- Blue armour for the front of a toy robot's right shoulder. It protects nothing, but takes the knocks when the robot falls.
- Datum: the shoulder's turning axis. Distances run outward from the robot's centre, then up from the axis.
- It lies on the front half of the shoulder shell, a rounded form supplied as data, which ends at 85 mm. The shell's seam lies in the plane of the axis.
- Two holes in the shell, 3.07 mm at the skin, at (59, 2) and (76, 11.5), run straight back through a 1.8 mm wall.
- A matching plate covers the rear half up to the seam.
- The shoulder swings from 20° back to 90° forward under a fixed launcher housing, which comes within 27.6 mm of the axis at 61 mm out.
- 100,000 a year, for indoor play.

What limits this plate is the launcher above it. At 61 mm out the shell has a radius of about 23 mm. A plate 2.4 mm thick on a 0.15 mm cement gap brings it to about 25.5 mm, which passes under the housing with 2 mm to spare. The raised ridge, 1.1 mm higher, lies from 73.5 mm outward, where the shoulder already rounds off.

The plate is moulded in blue ABS, so scratches don't show another colour, and it cements well to a shell of the same plastic. It stops 0.05 mm short of the seam, so it doesn't press on the rear plate. Two tapered pegs, 19.5 mm apart, fix its place and angle. An 11 mm round dimple decorates the face and leaves 1.1 mm of plastic under it. Everything draws straight forward, and the mould's parting follows the hollow side.

The model, in build123d:

```python
"""Right front cap."""

import math
from bisect import bisect
from functools import cache
from itertools import accumulate
from build123d import *

FRONT, BACK = -1, 1
FAR = 120  # past every wall
WALL = 1.8
DRAFT = math.tan(math.radians(1.5))
FINE_DRAFT = math.tan(math.radians(0.6))  # bosses, ribs and bores
GAP = 0.15  # under an armour plate
ARMOUR = 2.4
PEG_D, PEG_PLAY, PEG_LENGTH = 3.2, 0.06, 4.5
LINE_WIDTH, LINE_DEPTH = 1, 0.45  # panel lines
BOSS_D, PILOT_D = 5.4, 2
TUBE_D, WELL_D, SHANK_HOLE = 7.8, 5.5, 2.8
SPIGOT, SEAT = 1.2, 1.6


def spot(axis, at, level):
    a, b = at[:2]
    return Vector({"x": (level, a, b), "y": (a, level, b), "z": (a, b, level)}[axis])


def polar(r, angle, centre=(0, 0)):
    return (centre[0] + r * math.cos(math.radians(angle)), centre[1] + r * math.sin(math.radians(angle)))


def heading(a, b):
    return math.degrees(math.atan2(b[1] - a[1], b[0] - a[0]))


def beside(path, by):
    """An open path moved to its right."""
    ways = [heading(a, b) for a, b in zip(path, path[1:])]
    turns = [(a, (b - a + 180) % 360 - 180) for a, b in zip(ways[:1] + ways, ways + ways[-1:])]
    return [polar(by / math.cos(math.radians(t / 2)), a + t / 2 - 90, p) for p, (a, t) in zip(path, turns)]


def strip(path, width):
    return beside(path, width / 2) + beside(path, -width / 2)[::-1]


def grown(outline, by):
    ring = [outline[-1], *outline, outline[0]]
    sense = math.copysign(1, sum(p[0] * q[1] - q[0] * p[1] for p, q in zip(ring, ring[1:-1])))
    out = []
    for a, p, b, q in zip(ring, outline, ring[2:], beside(ring, by * sense)[1:-1]):
        convex = sense * math.sin(math.radians(heading(p, b) - heading(a, p))) > 0
        out.append((*q, max(p[2] + (by if convex else -by), 0.2) if len(p) > 2 and p[2] else 0))
    return out


def contour(axis, outline, level):
    corners = []
    for a, p, b in zip([outline[-1], *outline], outline, [*outline[1:], outline[0]]):
        r, way = p[2] if len(p) > 2 else 0, heading(a, p)
        turn = (heading(p, b) - way + 180) % 360 - 180
        back, sag = r * math.tan(math.radians(abs(turn) / 2)), r / math.cos(math.radians(turn / 2)) - r
        arc = [polar(-back, way, p), polar(sag, way + turn / 2 + math.copysign(90, turn), p), polar(back, way + turn, p)] if r else [p]
        corners.append([spot(axis, q, level) for q in arc])
    edges = []
    for corner, following in zip(corners, corners[1:] + corners[:1]):
        if len(corner) == 3:
            edges.append(Edge.make_three_point_arc(*corner))
        if (following[0] - corner[-1]).length > 1e-6:
            edges.append(Edge.make_line(corner[-1], following[0]))
    return Wire(edges)


def stack(axis, outline, levels):
    """A solid through the outline at each (level, how much larger)."""
    return Solid.make_loft([contour(axis, grown(outline, by), level) for level, by in levels], ruled=True)


def prism(axis, outline, start, end, draft=0):
    """The outline extruded along the axis; it grows toward the end by draft."""
    if draft:
        return stack(axis, outline, [(start, 0), (end, draft * abs(end - start))])
    return Solid.extrude(Face(contour(axis, outline, start)), spot(axis, (0, 0), end - start))


def turned(axis, at, steps):
    """A solid of revolution through each (level, diameter)."""
    points = [(0, steps[0][0]), *((d / 2, level) for level, d in steps), (0, steps[-1][0])]
    face = Face(Wire.make_polygon([spot(axis, polar(r, 37, at), level) for r, level in points]))
    return Solid.revolve(face, 360, Axis(spot(axis, at, 0), spot(axis, (0, 0), 1)))


def post(axis, at, start, end, d, draft=0):
    return turned(axis, at, [(start, d), (end, d + 2 * draft * abs(end - start))])


def pin(axis, at, root, tip, d, lead=0.4):
    """A drafted pin with a lead-in at its tip."""
    end = d - 2 * FINE_DRAFT * abs(tip - root)
    return turned(axis, at, [(root, d), (tip - math.copysign(lead, tip - root), end), (tip, end - 2 * lead)])


def bore(axis, at, mouth, floor, d, lead=0.3, draft=FINE_DRAFT):
    """A hole with a lead-in at its mouth."""
    way = math.copysign(1, floor - mouth)
    return turned(axis, at, [(mouth - 0.1 * way, d + 2 * lead + 0.2), (mouth + lead * way, d), (floor, d - 2 * draft * abs(floor - mouth))])


def join(*solids):
    add(list(solids))


def cut(*solids):
    add(list(solids), mode=Mode.SUBTRACT)


def common(a, b):
    return Compound(a.intersect(b).solids())


def evenly(points, measure, count):
    """count + 1 points along a fine run of points, at even steps of the measure."""
    run = [0, *accumulate(measure)]
    spots = [(min(bisect(run, s := run[-1] * k / count), len(points) - 1), s) for k in range(count + 1)]
    return [tuple(u + (v - u) * (s - run[i - 1]) / (run[i] - run[i - 1]) for u, v in zip(points[i - 1], points[i])) for i, s in spots]


def paces(curve, bend):
    """The steps along a plane curve, counted longer where it bends."""
    ways = [math.radians(heading(a, b)) for a, b in zip(curve, curve[1:])]
    return [math.hypot(math.dist(a, b), bend * ((w - v + math.pi) % math.tau - math.pi)) for a, b, v, w in zip(curve, curve[1:], ways[:1] + ways, ways)]


class Skin:
    """The smooth outside of a link, in two halves that part at mid.
    axes: along, across, pull. A row is (along, across from, to, pull from, to, fullness, place of the crown); fullness 2 is an ellipse and 6 nearly square, a pair if the two sides differ.
    An end is (depth, fullness) for a dome, (radius, 0) for a flat, or None. A swell is (side, along, across, half length, half width, height)."""

    def __init__(self, axes, rows, start=None, end=None, mid=0, swells=()):
        self.axes, self.pull, self.mid, self.ends, self.swells = axes, axes[2], mid, (start, end), swells
        self.rows = [(*r[:5], *(r[5] if isinstance(r[5], tuple) else (r[5], r[5])), r[6] if len(r) > 6 else (r[1] + r[2]) / 2) for r in rows]

    def row(self, s):
        rows = self.rows
        rates = [[(v - u) / (b[0] - a[0]) for u, v in zip(a, b)] for a, b in zip(rows, rows[1:])]
        slopes = [rates[0], *([2 * p * q / (p + q) if p * q > 0 else 0 for p, q in zip(a, b)] for a, b in zip(rates, rates[1:])), rates[-1]]
        k = min(max(bisect([r[0] for r in rows], s) - 1, 0), len(rows) - 2)
        h = rows[k + 1][0] - rows[k][0]
        t = (s - rows[k][0]) / h
        return [(1 + 2 * t) * (1 - t) ** 2 * a + t * (1 - t) ** 2 * h * p + t * t * (3 - 2 * t) * b + t * t * (t - 1) * h * q
                for a, b, p, q in zip(rows[k], rows[k + 1], slopes[k], slopes[k + 1])]

    def closing(self, how, tip, way):
        """The rows of a closed end, from its tip inward."""
        depth, power = how
        for k in range(60):
            f = math.sin(math.radians(1.5 * k))
            f = 0.15 + 0.85 * f if power else f
            r = self.row(tip + way * depth * (1 - (1 - f ** (power or 2)) ** (1 / (power or 2))))
            towards = (r[7], r[7], self.mid, self.mid)
            yield (r[0], *(c + (v - c) * f if power else v + math.copysign(depth * (1 - f), c - v) for v, c in zip(r[1:5], towards)), *r[5:])

    @cache
    def stations(self):
        (start, end), first, last = self.ends, self.rows[0][0], self.rows[-1][0]
        a, b = first + (start[0] if start else 0), last - (end[0] if end else 0)
        fine = [*(self.closing(start, first, 1) if start else ()), *(self.row(a + (b - a) * k / 200) for k in range(201)), *(list(self.closing(end, last, -1))[::-1] if end else ())]
        measure = paces([(r[0], (r[2] - r[1] + r[4] - r[3]) / 4) for r in fine], 9)
        return evenly(fine, measure, min(max(round(sum(measure) / 4), 20), 44))

    @cache
    def net(self, side):
        """Points on one half, with their outward normals."""
        first, last = self.rows[0][0], self.rows[-1][0]
        net = []
        for s, v0, v1, w0, w1, n0, n1, crown in self.stations():
            high, curve = abs((w1 if side > 0 else w0) - self.mid), []
            for k in range(241):
                c, r = -math.cos(math.pi * k / 240), math.sin(math.pi * k / 240)
                half, n = (crown - v0, n0) if c < 0 else (v1 - crown, n1)
                size = (abs(c) ** n + abs(r) ** n) ** (-1 / n)
                curve.append((crown + (half - min(DRAFT * high, half / 4) * r * size) * c * size, high * r * size))
            line = []
            for v, w in evenly(curve, paces(curve, (v1 - v0 + 2 * high) / 14), 24):
                rise = sum(h * max(1 - ((s - a) / la) ** 2 - ((v - b) / lb) ** 2, 0) ** 2 for on, a, b, la, lb, h in self.swells if on == side)
                place = dict(zip(self.axes, (s - DRAFT * w * (2 * s - first - last) / (last - first), v, self.mid + side * (w + rise * w / high))))
                line.append(Vector(place["x"], place["y"], place["z"]))
            net.append(line)
        near = lambda k, n: (max(k - 1, 0), min(k + 1, n - 1))
        normals = [[(net[i1][j] - net[i0][j]).cross(line[j1] - line[j0]).normalized() for j in range(25) for j0, j1 in [near(j, 25)]]
                   for i, line in enumerate(net) for i0, i1 in [near(i, len(net))]]
        sense = math.copysign(1, normals[len(net) // 2][12].dot(spot(self.pull, (0, 0), side)))
        return net, [[n * sense for n in line] for line in normals]

    @cache
    def __call__(self, side, wall=0):
        """One half as a solid, smaller by wall; it runs a little past the parting."""
        net, normals = self.net(side)
        sections = []
        for i, line in enumerate(net):
            points = [p - n * wall for p, n in zip(line, normals[i])]
            down = spot(self.pull, (0, 0), -side)
            points = [points[0] * 2 - points[1] + down * 0.2, *points, points[-1] * 2 - points[-2] + down * 0.2]
            if i in (0, len(net) - 1):
                normal = (points[13] - points[0]).cross(points[-1] - points[0]).normalized()
                points = [p - normal * (p - points[0]).dot(normal) for p in points]
            sections.append(Wire([Edge.make_spline(points, parameters=list(range(27))), Edge.make_line(points[-1], points[0])]))
        return Solid.make_loft(sections)

    def reach(self, side, at, wall=0):
        """The level at which a line along the pull leaves that half."""
        way = spot(self.pull, (0, 0), side)
        return side * max(p.dot(way) for p, _ in self(side, wall).find_intersection_points(Axis(spot(self.pull, at, self.mid), way)))

    def through(self, side, outline, start=0, draft=-FINE_DRAFT):
        """The outline, or a circle (a, b, d), from start beyond the parting right through that half."""
        levels = (self.mid + side * start, self.mid + side * (max(abs(w - self.mid) for r in self.rows for w in r[3:5]) + 9))
        return post(self.pull, outline, *levels, outline[2], draft) if isinstance(outline, tuple) else prism(self.pull, outline, *levels, draft)

    def relief(self, side, outline, height, start=-0.1):
        return common(self(side, -height), self.through(side, outline, start))

    def sunk(self, side, outlines, depth, start=3):
        return Compound([self.through(side, o, start, 0) for o in outlines]).cut(self(side, depth))

    def lines(self, side, paths, start=3):
        return self.sunk(side, [strip(p, LINE_WIDTH) for p in paths], LINE_DEPTH, start)

    def plate(self, side, outline, thickness, pegs, start=0):
        """Armour that lies on the skin, with the pegs that are cemented into it."""
        join(self.relief(side, outline, GAP + thickness, start))
        cut(self(side, -GAP))
        self.pegs(side, pegs, thickness)

    def pegs(self, side, pegs, thickness):
        pins = [pin(self.pull, at, level + side * 2 * PEG_LENGTH, level - side * PEG_LENGTH, PEG_D) for at in pegs for level in [self.reach(side, at)]]
        join(common(Compound(pins), self(side, -GAP - thickness / 2)))

    def peg_holes(self, side, pegs, play=PEG_PLAY):
        return [post(self.pull, at, level + side * 2 * PEG_LENGTH, level - side * (PEG_LENGTH + 1), PEG_D + play, -FINE_DRAFT) for at in pegs for level in [self.reach(side, at)]]


class Screws:
    """The screws (a, b, level at which tube and boss meet) that close a shell from its head side; each boss is a spigot in its tube.
    A pilot is such a pair without a screw."""

    def __init__(self, skin, head, places, pilots=()):
        self.skin, self.axis, self.head = skin, skin.pull, head
        self.places, self.pilots = ([(p[:2], p[2] if len(p) > 2 else skin.mid) for p in spots] for spots in (places, pilots))

    def bosses(self, side):
        end = self.skin.mid + side * 60
        if side == self.head:
            return [post(self.axis, at, level, end, TUBE_D, FINE_DRAFT) for at, level in self.places + self.pilots]
        return [turned(self.axis, at, [(level - side * SPIGOT, BOSS_D - 0.8), (level - side * (SPIGOT - 0.35), BOSS_D - 0.1),
                                       (end, BOSS_D + 2 * FINE_DRAFT * abs(end - level))]) for at, level in self.places + self.pilots]

    def holes(self, side):
        room = lambda at, level: side * (self.skin.reach(side, at, WALL) - level)
        if side == self.head:
            steps = [(-0.1, WELL_D), (SPIGOT, WELL_D), (SPIGOT, SHANK_HOLE), (SPIGOT + SEAT, SHANK_HOLE), (SPIGOT + SEAT, WELL_D), (FAR, WELL_D + 2 * FINE_DRAFT * FAR)]
            blind = [bore(self.axis, at, level, level + side * (room(at, level) - 4), WELL_D) for at, level in self.pilots]
            return [turned(self.axis, at, [(level + side * h, d) for h, d in steps]) for at, level in self.places] + blind
        depth = lambda at, level: min(max(room(at, level) - 0.6, 6.2), 12)
        return [bore(self.axis, at, level - side * SPIGOT, level + side * depth(at, level), PILOT_D) for at, level in self.places + self.pilots]

    def seats(self):
        return [seated(self.axis, at, level + self.head * (SPIGOT + SEAT), self.head) for at, level in self.places]


def seated(axis, at, level, way):
    """The place of a round piece whose own z runs along the axis."""
    return Location(Plane(spot(axis, at, level), x_dir=spot(axis, (1, 0), 0), z_dir=spot(axis, (0, 0), way)))


def mirrored(part):
    with BuildPart() as other:
        add(mirror(part, Plane.YZ, mode=Mode.PRIVATE))
    return other.part


SHOULDER = Skin("xzy", [
    (49.5, -26, 20, -19, 19, 2.3),
    (62, -29, 22.5, -21, 21, 2.4),
    (85, -30, 19, -22, 22, 2.4)], start=(8, 0), end=(22, 2.4))
SHOULDER_SCREWS = Screws(SHOULDER, BACK, [(61, 14), (75.5, 1)])
SHOULDER_CAP = [(51, 3), (56, -4, 3), (65, -6, 4), (73, -4.5), (80, -7, 1), (82.5, -4), (82, 3), (92, 6), (92, 40), (51, 40)]
CAP_PEGS = [(59, 2), (76, 11.5)]
CAP_DIMPLE = (67.5, 9, 11)
CAP_RIDGE = [(75, 5), (80.5, 5), (93, 8), (93, 18), (77, 21), (73.5, 16.5)]


def shoulder_cap(side):
    with BuildPart() as cap:
        SHOULDER.plate(side, SHOULDER_CAP, ARMOUR, CAP_PEGS, start=0.05)
        join(SHOULDER.relief(side, CAP_RIDGE, GAP + ARMOUR + 1.1, 0.05).cut(SHOULDER(side, -1)))
        if side == FRONT:
            cut(SHOULDER.sunk(side, [CAP_DIMPLE], -GAP - 1.1))
        else:
            cut(*(post("y", at, 0, 40, WELL_D, FINE_DRAFT) for at, _ in SHOULDER_SCREWS.places))  # for the driver
    return cap.part


@cache
def make_left_front_cap():
    return shoulder_cap(FRONT)


@cache
def make_right_front_cap():
    return mirrored(make_left_front_cap())


result = make_right_front_cap()
```
